A hollow-shaft gearmotor rides on a 40 mm drive shaft, on top of a machine column. Something has to stop it from turning. The datum is the top of the steel head plate: the shaft's axis lies 48 mm above it. The gearmotor is held at one point, by a bolt through a rubber bush. That point is 95 mm higher than the shaft and 60 mm to its side. The bush has a steel shell, 40 mm across and 19 mm long, which is pressed in. The gearbox's face must keep 3 mm of air from your part, and the shaft passes beside it. Torque is 540 N m, with peaks of 980. Design the holder, which stands on the plate's edge. 12 a year.

The bush lies √(60² + 95²) = 112 mm from the shaft, so it pushes with 540 / 0.112 = 4.8 kN, and 8.7 kN at peaks. An upright plate in the plane of that push is the stiffest simple answer.

It is 19 mm S355, as thick as the bush is long, with a 40 mm eye 143 mm above the head plate. The width is 70 mm. That leaves 15 mm of metal round the eye and 5 mm of air to the shaft, so it can't grow much. At the foot the sideways part of the push bends it with 4.8 × 0.845 × 143 = 580 N m, or 37 MPa; peaks reach 68.

The top is rounded about the eye. The outline is laser-cut, and the eye is bored, since the bush needs a press fit. The straight foot is welded to the head plate.

The part in CadQuery (millimetres):

```python
"""Motor mount. Holds the lift gearmotor's torque bush.

Drawn lying flat: y is up, from the top of the head plate, and x = 0 is under the eye. The face at z = 0 looks at the gearbox.
"""

import cadquery as cq

T19 = 19.05
SHAFT_H = 48
MOUNT_W = 70
GEARMOTORS = {
    "Lift": dict(bush=(60, 95)),
}
TORQUE_BUSH_D = 40

eye = SHAFT_H + GEARMOTORS["Lift"]["bush"][1]
mount = (
    cq.Workplane("XY")
    .moveTo(-MOUNT_W / 2, 0)
    .lineTo(MOUNT_W / 2, 0)
    .lineTo(MOUNT_W / 2, eye)
    .threePointArc((0, eye + MOUNT_W / 2), (-MOUNT_W / 2, eye))
    .close()
    .moveTo(0, eye)
    .circle(TORQUE_BUSH_D / 2)
    .extrude(T19)
)

result = mount
```
